- Works in the oil damper of a prosthetic knee.
- Datum: the rod's shoulder with the knee straight, z = 0, z up. From there the piston travels 36 mm down.
- Rod: 9.97 mm, with an M8 x 1 stud 9.5 mm long below its shoulder.
- Steel bore: 20 mm, from z = 2 down to z = -45. Four oil ports of 2.5 mm in its wall, centred at z = -0.5, must stay open and must not be crossed by the seal.
- A valve below the piston reaches up to z = -48.
- Seal: bought slide ring for a groove 15.1 mm in diameter and 2.2 mm wide.
- Pressure: 200 bar from below, about 60 bar from above.
- 1,500 pieces yearly, in hydraulic oil.

At full stroke 12 mm is left for the piston's height. It is 10 mm high, so it stops 2 mm above the valve. It is turned in phosphor bronze, which can rub on the steel bore without seizing, to 19.95 mm.

The seal groove sits low, with its middle 4.5 mm above the underside. Its upper edge then stays 2.6 mm below the ports on the straight knee, and its lower edge stays inside the bore at full stroke. A 1 mm chamfer round the top edge lets oil reach the ports, which the piston would otherwise cover by about three quarters.

From below, 200 bar on 314 mm² is 6.3 kN. The shoulder takes it together with the M8 x 1 thread, which runs through the whole height. Two 2.5 mm holes, 2 mm deep in the underside, take a pin spanner and end short of the groove.

The part in CadQuery (millimetres):

```python
"""Piston. Its top, which meets the rod's shoulder, lies at z = 111 here, not at the brief's z = 0."""

import cadquery as cq

BORE_D = 20
PISTON_TOP = 111
PISTON_H = 10
ROD_THREAD = 8
PISTON_GROOVE_D, PISTON_GROOVE_W = 15.1, 2.2  # ISO 7425-1
SPANNER_D = 2.5
SPANNER_L = 2
PISTON_SPANNER = 6.5
PISTON_RING_Z = 105.5


def piston_blank():
    r, low, root = BORE_D / 2 - 0.025, PISTON_TOP - PISTON_H, PISTON_GROOVE_D / 2
    under, over = PISTON_RING_Z - PISTON_GROOVE_W / 2, PISTON_RING_Z + PISTON_GROOVE_W / 2
    return (
        cq.Workplane("XZ")
        .polyline([(ROD_THREAD / 2, low), (r - 0.5, low), (r, low + 0.5), (r, under), (root, under), (root, over), (r, over), (r, PISTON_TOP - 1), (r - 1, PISTON_TOP), (ROD_THREAD / 2, PISTON_TOP)])
        .close()
        .revolve(360, (0, 0), (0, 1))
    )


def spanner_holes(radius, z):
    return (
        cq.Workplane("XY", origin=(0, 0, z))
        .pushPoints([(0, y) for y in (-radius, radius)])
        .circle(SPANNER_D / 2)
        .extrude(SPANNER_L)
    )


piston = piston_blank().cut(spanner_holes(PISTON_SPANNER, PISTON_TOP - PISTON_H))

result = piston
```
